- The window in a lid over a gel lit at 470 nm: blocks the blue, passes the green to yellow glow, and lets a fan change the air beneath it.
- Datum: centre of the pane; x to the rear, y to the left.
- Frame above: opening 150 wide, 159 long in the middle and 204 at the sides, where its corners are rounded. Locating ribs underneath leave 156.4 x 212.4 mm.
- Electrode shelves lie 4 mm below the frame's underside at both ends. Between them, under the pane's long edges, the gel tray's side walls end 3.5 mm below it.
- Fan: 25 x 25 mm, on top at (60, 73.5); 2.2 mm screws at ±10 from its centre pass through the pane.
- Fresh air must enter at the corner opposite the fan. Fingers must stay out there.
- Warm, wet air; rinsed with water and dilute bleach.
- Quantity: 1,500 a year.

Colour does the optical work: orange acrylic absorbs 470 nm and passes the longer glow. The pane is flat and its outline simple, so it is laser-cut from coloured sheet and needs no mould.

At 156 x 212 mm it fits between the ribs with 0.2 mm a side and laps the frame by 3 mm along the long edges, where it is bonded. The 3 mm sheet leaves 0.5 mm above the tray's walls and 1 mm above the electrode shelves. Cast sheet can run more than 0.5 mm over its nominal thickness and would then hold the lid up, so it must be ordered at 3.3 mm at most.

A 20 mm hole under the fan lets the air out. Four 2.5 mm holes clear its screws and keep almost 3 mm of sheet between them and the large hole.

Six inlet holes form a triangle from x = -67 to -46, centred on y = -76, diagonally opposite, so that the incoming air crosses the view. They are 2.2 mm across, too small for a finger, and 10.5 mm apart. They also pass unfiltered blue, which is why they are few and lie in a corner.

The model, in CadQuery:

```python
"""Filter pane."""

import cadquery as cq


def grid(xs, ys):
    return [(x, y) for x in xs for y in ys]


def both(value, about=0):
    return about - value, about + value


PANE_L, PANE_W, PANE_T = 212, 156, 3
PANE_VENT_AT, PANE_VENT_PITCH, PANE_VENT_D = (-67, -76), 10.5, 2.2
FAN_AT = (60, 73.5)
FAN_W = 25
FAN_SCREWS = grid(both(10), both(10))

pane = (
    cq.Workplane("XY")
    .box(PANE_W, PANE_L, PANE_T, centered=(True, True, False))
    .edges("|Z")
    .fillet(4)
    .faces(">Z")
    .workplane(origin=PANE_VENT_AT)
    .pushPoints(
        [
            (row * PANE_VENT_PITCH, (i - (2 - row) / 2) * PANE_VENT_PITCH)
            for row in range(3)
            for i in range(3 - row)
        ]
    )
    .hole(PANE_VENT_D)
    .faces(">Z")
    .workplane(origin=FAN_AT)
    .hole(FAN_W - 5)
    .faces(">Z")
    .workplane(origin=FAN_AT)
    .pushPoints(FAN_SCREWS)
    .hole(2.5)
)

result = pane
```
